Design the open base of a disposable blood cartridge, 1,000,000 a year. Lengths run from its leading edge, heights from its underside.

- Reader: a slot 55 mm deep guides an edge 28 mm wide and 1 mm thick. Its stop pushes back with 10 N.
- Filter: 0.5 mm thick, lying from 64 to 75 mm. Blood is dropped behind it.
- Cover: rests on this part at 3.4 mm, squeezes the filter to 0.4 mm, and is welded on lower down. This part locates it against 5 N sideways.
- Film: glued over a lane that runs from the filter's front edge to 9 mm. The film is 7 mm wide at first, then 16. Inside the reader it lies level at 2.2 mm, read against white.

Fingers pinch the end outside the slot with 5 N. Water must meet wetted faces at 60 degrees or less after a year's storage. Limits: 100 mm long, 5 mm high, 3 g.

Three levels settle this part: film at 2.2 mm, filter floor at 3.0 and cover at 3.4. A thin rim carries the cover, and the filter seat lies 0.4 below it. A 30 degree ramp with R2 at both ends takes the film down without a sharp edge.

I mould it in white medical PP, which is cheap and light, and treat it with oxygen plasma because bare PP repels water. Plasma alone misses the year's storage: within weeks treated PP usually drifts back to 70 degrees or more, against the 60 allowed. So I bond a clear hydrophilic coating over the plasma on the wetted faces, about a micron thick at most, and mask the flange, where the cover is welded. Before the part is released, the coating's angle must be checked on parts stored for a year. The underside is hollow, keeping the floors near 1 mm and the mass at 2.5 g. It has no ribs, since they would sink the floor above. Walls are drafted for a tool that opens straight.

The flange is 90 x 28 x 1 mm. Finger notches start at 56.6 mm, just outside the slot. Four tabs, 2 mm tall, locate the cover; the weakest, at the tail's corners, see about 15 MPa under 5 N. PP yields near 30.

The model, in CadQuery:

```python
"""Base plate. The origin is at mid-length on the underside, so the leading edge is at x = -45."""

from math import atan2, cos, degrees, radians, sin, sqrt, tan

import cadquery as cq

# Sizes are of the bare moulding: the coating on the wetted faces adds about a micron at most
WALL, DRAFT, EDGE_R, ROOT_R = 1.0, 2, 0.25, 0.3
LENGTH, WIDTH, CORNER_R = 90, 28, 4.5
NOTCH_X, NOTCH_R, NOTCH_DEPTH = 22.3, 45, 1.3
DECK_NOSE, DECK_TAIL, DECK_WIDTH, DECK_TOP = -40.5, 42.2, 21.5, 2.2
DECK_NOSE_CUT, DECK_CORNER_R = 0.5, 2.5
WELL_FRONT, WELL_REAR, WELL_NARROW, WELL_WIDE, WELL_CHAMFER = 16.6, 41.3, 10.3, 17, 2.5
RIM_TOP, RIM_LAND, RIM_SLOPE, RIM_RUN_OUT, STEP_X = 3.4, 0.5, 20, 1.5, 30
SHELF_DEPTH, FLOOR_R = 0.2, 0.15  # open to the air where the blood is dropped
SEAT_DEPTH = 0.4  # the cover squeezes filter stock of 0.5 by a fifth
RAMP_FOOT, RAMP_SLOPE = 17.2, 30
RAMP_R = 2  # at crest and foot: the film follows, and no edge pins the meniscus
TAB_THICK, TAB_TOP, TAB_R = 1.4, 4.2, 0.6
LEAD_IN, LEAD_IN_HEIGHT = 0.35, 0.7  # on both long edges of each tab
SIDE_TAB_X, SIDE_TAB_LENGTH, CORNER_TAB_X = -23, 4, 37.3
LUG_LENGTH, LUG_WIDTH, LUG_TOP = 1.5, 5, 1.6
TAIL_RIBS, TAIL_RIB_PITCH, TAIL_RIB_WIDTH = 3, 3.4, 1.1
SEAT_FLOOR = RIM_TOP - SEAT_DEPTH
RAMP_CREST = RAMP_FOOT + (SEAT_FLOOR - DECK_TOP) / tan(radians(RAMP_SLOPE))
RIM_INSET = RIM_LAND + (RIM_TOP - DECK_TOP) * tan(radians(RIM_SLOPE))


def level(part, z):
    """The flat faces of a part at height z."""
    return part.faces("|Z").filter(lambda face: abs(face.Center().z - z) < 0.001)


def foot(part, z):
    """The edges around whatever stands on the flat face at height z."""
    return level(part, z).val().innerWires()[0].Edges()


def deck_outline(z=0):
    half = DECK_WIDTH / 2
    nose_centre = DECK_NOSE - DECK_NOSE_CUT + half
    # Centre of the nose corner, and the point where it runs into the nose arc
    corner_x = DECK_NOSE + DECK_CORNER_R
    corner_y = sqrt((half - DECK_CORNER_R) ** 2 - (nose_centre - corner_x) ** 2)
    reach = half / (half - DECK_CORNER_R)
    arc_x, arc_y = nose_centre + (corner_x - nose_centre) * reach, corner_y * reach
    return (
        cq.Workplane("XY", origin=(0, 0, z))
        .moveTo(DECK_NOSE, corner_y)
        .lineTo(DECK_NOSE, -corner_y)
        .tangentArcPoint((arc_x, -arc_y), relative=False)
        .tangentArcPoint((nose_centre, -half), relative=False)
        .lineTo(DECK_TAIL - DECK_CORNER_R, -half)
        .tangentArcPoint((DECK_TAIL, DECK_CORNER_R - half), relative=False)
        .lineTo(DECK_TAIL, half - DECK_CORNER_R)
        .tangentArcPoint((DECK_TAIL - DECK_CORNER_R, half), relative=False)
        .lineTo(nose_centre, half)
        .tangentArcPoint((arc_x, arc_y), relative=False)
        .tangentArcPoint((DECK_NOSE, corner_y), relative=False)
        .close()
    )


def well_side(x):
    """Half the width of the well between its tapered sides."""
    taper = (WELL_WIDE - WELL_NARROW) / 2 / (WELL_REAR - WELL_CHAMFER - WELL_FRONT)
    return WELL_NARROW / 2 + (x - WELL_FRONT) * taper


def well_outline(z=0, lead=0):
    """The foot of the rim; lead carries its tapered sides on past the outlet."""
    front, shoulder = WELL_FRONT - lead, WELL_REAR - WELL_CHAMFER
    side = [(front, well_side(front)), (shoulder, WELL_WIDE / 2), (WELL_REAR, WELL_WIDE / 2 - WELL_CHAMFER)]
    return cq.Workplane("XY", origin=(0, 0, z)).polyline([(x, -y) for x, y in side] + side[::-1]).close()


def above_floor():
    """The room over platform, ramp and filter seat, across the whole plate."""
    return (
        cq.Workplane("XZ", origin=(0, WIDTH / 2, 0))
        .polyline([(0, DECK_TOP), (RAMP_FOOT, DECK_TOP), (RAMP_CREST, SEAT_FLOOR), (LENGTH / 2, SEAT_FLOOR),
                   (LENGTH / 2, RIM_TOP + WALL), (0, RIM_TOP + WALL)])
        .close()
        .extrude(WIDTH)
        .edges("|Y")
        .filter(lambda edge: RAMP_FOOT - 0.1 < edge.Center().x < RAMP_CREST + 0.1)
        .fillet(RAMP_R)
    )


def tab_posts(margin=0):
    """A side tab and a corner tab, wider by margin and running on past the platform's edge."""
    bend_x, bend_y = DECK_TAIL - DECK_CORNER_R, DECK_WIDTH / 2 - DECK_CORNER_R
    end_x, reach = bend_x + margin * sqrt(2), 2 * DECK_CORNER_R
    core = (
        deck_outline(TAB_TOP)
        .offset2D(TAB_TOP * tan(radians(DRAFT)) - TAB_THICK - margin)
        .extrude(-TAB_TOP, taper=DRAFT)
    )
    return (
        cq.Workplane("XY")
        .polyline([(CORNER_TAB_X - margin, bend_y), (end_x, bend_y), (end_x + reach, bend_y + reach),
                   (CORNER_TAB_X - margin, bend_y + reach)])
        .close()
        .moveTo(SIDE_TAB_X, DECK_WIDTH / 2)
        .rect(SIDE_TAB_LENGTH + 2 * margin, 4 * TAB_THICK)
        .extrude(TAB_TOP, taper=DRAFT)
        .cut(core)
    )


def lug_posts(margin=0):
    """The nose lug and the tail ribs, wider by margin and running on past the flange's edge."""
    rib_length = LENGTH / 2 - DECK_TAIL + WALL
    return (
        cq.Workplane("XY")
        .moveTo(-LENGTH / 2, 0)
        .rect(2 * (LUG_LENGTH + margin), LUG_WIDTH + 2 * margin)
        .pushPoints([(LENGTH / 2, (i - (TAIL_RIBS - 1) / 2) * TAIL_RIB_PITCH) for i in range(TAIL_RIBS)])
        .rect(2 * (rib_length + margin), TAIL_RIB_WIDTH + 2 * margin)
        .extrude(LUG_TOP, taper=DRAFT)
    )


def posts(shape, top, block, ground_top):
    """Drafted posts of that shape, carved from a block and blended into the ground on whose edge they stand."""
    post = shape()
    waste = (
        cq.Workplane("XY", origin=(0, 0, ground_top))
        .rect(2 * LENGTH, 2 * WIDTH)
        .extrude(top - ground_top)
        .cut(post)
    )
    part = block.cut(waste)

    def at_root(edge):
        middle = cq.Vertex.makeVertex(*edge.positionAt(0.5).toTuple())
        return post.val().distance(middle) < 0.001

    part = level(part, ground_top).edges().filter(at_root).fillet(ROOT_R)
    return part.intersect(shape(ROOT_R))


room = above_floor()

# Flange with two finger notches
plate = (
    cq.Workplane("XY")
    .rect(LENGTH - 2 * CORNER_R, WIDTH - 2 * CORNER_R)
    .offset2D(CORNER_R)
    .extrude(WALL, taper=DRAFT)
)
notch_y = WIDTH / 2 + NOTCH_R - NOTCH_DEPTH
for y in (-notch_y, notch_y):
    plate = plate.cut(
        cq.Solid.makeCone(NOTCH_R, NOTCH_R + WALL * tan(radians(DRAFT)), WALL, pnt=cq.Vector(NOTCH_X, y, 0))
    )
plate = plate.faces(">Z").edges().fillet(EDGE_R)

# Platform, blended at its top and its foot
plate = plate.union(deck_outline().extrude(DECK_TOP, taper=DRAFT))
plate = plate.newObject(level(plate, DECK_TOP).edges().vals() + foot(plate, WALL)).fillet(EDGE_R)

# Rim of the well, which runs out toward the nose
run_out = (
    cq.Workplane("XZ", origin=(0, WELL_NARROW / 2, 0))
    .polyline([(WELL_FRONT, DECK_TOP), (WELL_FRONT + RIM_RUN_OUT, RIM_TOP), (WELL_FRONT, RIM_TOP)])
    .close()
    .extrude(WELL_NARROW)
)
plate = plate.union(well_outline(DECK_TOP).extrude(RIM_TOP - DECK_TOP, taper=RIM_SLOPE).cut(run_out))
plate = plate.newObject(foot(plate, DECK_TOP)).fillet(EDGE_R)

# Shelf
shelf = (
    well_outline(RIM_TOP, lead=3 * WALL)
    .offset2D(-RIM_INSET, "intersection")
    .extrude(-SHELF_DEPTH, taper=RIM_SLOPE)
    .faces("<Z")
    .edges()
    .fillet(FLOOR_R)
)
plate = plate.cut(shelf)

# Filter seat ahead of the step, and its ramp down to the platform
front, rear = WELL_FRONT - 3 * WALL, STEP_X + RIM_INSET
seat = (
    cq.Workplane("XY", origin=(0, 0, RIM_TOP))
    .polyline([(front, -well_side(front)), (rear, -well_side(rear)), (rear, well_side(rear)), (front, well_side(front))])
    .close()
    .offset2D(-RIM_INSET, "intersection")
    .extrude(-RIM_TOP, taper=RIM_SLOPE)
    .intersect(room)
)
# The edges around the floor, without the creases across the ramp
seat = (
    seat.edges()
    .filter(lambda edge: edge.BoundingBox().zmax < RIM_TOP - 0.1)
    .edges("(not |Y) or <X or >X")
    .fillet(FLOOR_R)
)
plate = plate.cut(seat)

# Side tabs, and corner tabs that run half-way round the platform's corners
far_tabs = posts(tab_posts, TAB_TOP, deck_outline().extrude(TAB_TOP, taper=DRAFT), DECK_TOP)

# Lead-ins: slopes that start from the platform's outline and meet the tab's top at this inset
lead_slope = atan2(LEAD_IN + LEAD_IN_HEIGHT * sin(radians(DRAFT)), LEAD_IN_HEIGHT * cos(radians(DRAFT)))
lead_inset = TAB_TOP * tan(radians(DRAFT)) + LEAD_IN
lead_depth = lead_inset / tan(lead_slope)
outside = (
    cq.Workplane("XY", origin=(0, 0, TAB_TOP - lead_depth))
    .rect(LENGTH, WIDTH)
    .extrude(lead_depth)
    .cut(deck_outline(TAB_TOP - lead_depth).extrude(lead_depth, taper=degrees(lead_slope)))
)
inside = deck_outline(TAB_TOP).offset2D(lead_inset - TAB_THICK).extrude(-lead_depth, taper=degrees(lead_slope))
far_tabs = far_tabs.cut(outside).cut(inside)
far_tabs = level(far_tabs, TAB_TOP).edges().filter(lambda edge: edge.Length() < TAB_THICK / 2).fillet(TAB_R)
plate = plate.union(far_tabs).union(far_tabs.mirror("XZ"))

# Nose lug and tail ribs
blank = cq.Workplane("XY").rect(LENGTH, WIDTH).extrude(LUG_TOP, taper=DRAFT)
lugs = posts(lug_posts, LUG_TOP, blank, WALL)
plate = plate.union(level(lugs, LUG_TOP).edges().fillet(EDGE_R))

# Hollow that keeps the wall even under platform, ramp and well; no rib sinks the wetted floor
for outline, top in ((deck_outline(), DECK_TOP), (well_outline(lead=3 * WALL), SEAT_FLOOR)):
    hollow = (
        outline.offset2D(-2 * WALL, "intersection")
        .offset2D(WALL)
        .extrude(top - WALL, taper=DRAFT)
        .faces(">Z")
        .edges()
        .fillet(EDGE_R)
        .cut(room.translate((0, 0, -WALL)))
    )
    plate = plate.cut(hollow)

result = plate
```
